This is the clear front of a small lamp on a toy robot's helmet, used indoors and within reach of a child's finger, which must not push it onto the LED. The pod around it is open on its inner side, and from that rim a window runs 6.8 mm outward through the front wall, 9.4 mm wide at the rim and narrowing by 4° a side; inside, the pod is about 11.4 mm wide at the rim. Two ribs start 3.2 mm behind the pod's front face and 3.4 mm either side of the middle, the LED's tip lies at the same depth between them, 3.5 mm outward from the rim, and after assembly a flat disc covers the rim, but only up to 2.3 mm behind the pod's front face; 200,000 are made a year.

The pod is open at its rim, so the lens can slide in from there and be trapped by the disc that covers it; no glue clouds the window. The disc overlaps the flange by only 0.7 mm at the middle, and by about 0.2 mm when the lens tips forward in its play, which is too little to rely on. I therefore ask the disc's designer for a tongue 6 mm wide that reaches 1 mm further forward: it would overlap the lens by 1.7 mm, and by about 1.2 mm when the lens tips. The lens's end is flat there and suits the tongue as it is, but until the disc has it, the lens isn't surely trapped. The lens's front is a block 2 mm thick that fills the opening with about 0.1 mm at each side. It tapers with the window, from 9.2 to 8.2 mm, so it slides freely and only fits closely when home.

Behind the block a 1.1 mm flange is 0.6 to 0.8 mm wider on each side. The window's edges keep it from falling out, and the two ribs catch it after 0.2 mm when a finger pushes. They bear on its outer parts. With a flat back, the pushed lens would stand level with the LED's tip, and any give in the ribs would press it on. So the back has a round hollow 4 mm across and 0.5 mm deep over the LED, centred 3.5 mm outward from the rim, which keeps the pushed lens about 0.5 mm clear of the tip. I choose polycarbonate, because it is clear and doesn't crack under a knock. The mould is polished, and the gate sits on the flange's free end, out of sight.

CAD program (FreeCAD, mm):

```python
"""Lamp lens, drawn from the helmet's centre: x runs outward, with the pod's rim at 29.9, and the pod's front face is at y = -25."""

import FreeCAD as App
import Part
from FreeCAD import Vector

LAMP_X = (28.8, 29.9, 38.8)
LENS = (6, 4.6)
LENS_BACK = -22
LED_X, LED_HOLLOW = 33.4, (4, 0.5)    # the LED's axis; the hollow that keeps a pushed lens off its tip: diameter, depth


def pad(y, outline, height):
    """An outline of corners (x, z) raised from the plane at y; heights run along -y, toward the front."""
    points = [Vector(x, y, z) for x, z in outline]
    return Part.Face(Part.makePolygon(points + points[:1])).extrude(Vector(0, -height, 0))


def make_lamp_lens():
    x0, x1, z = LAMP_X[1] + 0.05, LAMP_X[1] + LENS[0] + 0.6, LENS[1]
    front = pad(-23.1, [(x0, -z), (x1, 0.5 - z), (x1, z - 0.5), (x0, z)], 2)
    # the two outer corners, along y
    corners = [e for e in front.Edges
               if abs(e.CenterOfMass.x - x1) < 0.01 and abs(e.CenterOfMass.y + 24.1) < 0.01]
    front = front.makeFillet(0.8, corners)
    back = pad(LENS_BACK, [(x0, -z - 0.8), (x1 - 0.2, -z - 0.1), (x1 - 0.2, z + 0.1), (x0, z + 0.8)], 1.1)
    hollow = Part.makeCylinder(LED_HOLLOW[0] / 2, LED_HOLLOW[1], Vector(LED_X, LENS_BACK, 0), Vector(0, -1, 0))
    return front.fuse(back).removeSplitter().cut(hollow)


result = make_lamp_lens()
Part.show(result)
```
